A small servo motor has to be joined to a flat strain wave reducer in a robot's elbow, in line with it and at the right distance, on 300 robots a year. The reducer's rear face, the datum, has a flange 80 mm across, a 62 mm spigot 3 mm high and eight through holes on a 72 mm circle for M3 screws into the cover beyond; its input hub, 22 mm across, stands out 3 mm, and its D-shaped bore must be filled to 12 mm inside the datum. The motor has a 50 mm spigot 3 mm high, four holes for M4 screws on a 70 mm circle and a shaft 25 mm long, weighs 1.3 kg and gives up to 0.8 N m.

The distance between the two faces comes first. The shaft must reach 12 mm into the reducer, so the adapter may be at most 25 − 12 = 13 mm thick. Two spigots of 3 mm and a web between them need more than 6 mm. At 10 mm the shaft reaches 15 mm, and a 3 mm web remains between two recesses 3.5 mm deep.

The load is slight, so 6061 is enough, turned to 82 mm and painted. Both spigot recesses are turned about one axis, which keeps motor and reducer in line.

The eight M3 screws pass through the adapter and the reducer into the cover, and clamp both. Their heads are sunk 4.5 mm, below the motor's seat. The four M4 threads for the motor lie midway between neighbouring M3 holes, about 14 mm from each. The reducer is fixed first, so the motor can later be changed without unscrewing it.

The part in OpenSCAD (millimetres):

```openscad
// Motor adapter.

$fn = 96;

LEAD = 0.5;  // lead-in chamfer
CLEARANCE = 3.4;  // M3
COUNTERBORE = 6.5;
SERVO_SPIGOT = 50;
SERVO_PCD = 70;
SERVO_SCREW = 4;
WAVE_FLANGE = 80;
WAVE_PCD = 72;
WAVE_SPIGOT = 62;
ADAPTER_T = 10;

bore = 30;
bore_start = 3.5 - ADAPTER_T;
bore_end = -3.5;
sink = 4.5;
eps = 0.01;

module bolt_circle(pcd, count, first = 0) {
    for (k = [0 : count - 1])
        rotate(first + 360 * k / count)
            translate([pcd / 2, 0, 0])
                children();
}

// A through hole, from the back face up.
module drilled(d) {
    translate([0, 0, -ADAPTER_T - eps])
        cylinder(d = d, h = ADAPTER_T + 2 * eps);
}

// Clearance hole for a cap screw whose head bears at sink above the back face.
module counterbored(d, head, sink) {
    drilled(d);
    translate([0, 0, -ADAPTER_T - eps])
        cylinder(d = head, h = sink + eps);
}

// A turned body along z, with a lead-in on each outside corner.
module turned() {
    outer_r = WAVE_FLANGE / 2 + 1;
    wave_r = WAVE_SPIGOT / 2;
    servo_r = SERVO_SPIGOT / 2;
    bore_r = bore / 2;

    rotate_extrude($fn = 192)
        polygon([
            [outer_r - LEAD, -ADAPTER_T],
            [outer_r, -ADAPTER_T + LEAD],
            [outer_r, -LEAD],
            [outer_r - LEAD, 0],
            [wave_r + LEAD, 0],
            [wave_r, -LEAD],
            [wave_r, bore_end],
            [bore_r + LEAD, bore_end],
            [bore_r, bore_end - LEAD],
            [bore_r, bore_start + LEAD],
            [bore_r + LEAD, bore_start],
            [servo_r, bore_start],
            [servo_r, -ADAPTER_T + LEAD],
            [servo_r + LEAD, -ADAPTER_T]
        ]);
}

difference() {
    turned();
    bolt_circle(WAVE_PCD, 8, 22.5)
        counterbored(CLEARANCE, COUNTERBORE, sink);
    bolt_circle(SERVO_PCD, 4, 45)
        drilled(SERVO_SCREW);
}
```
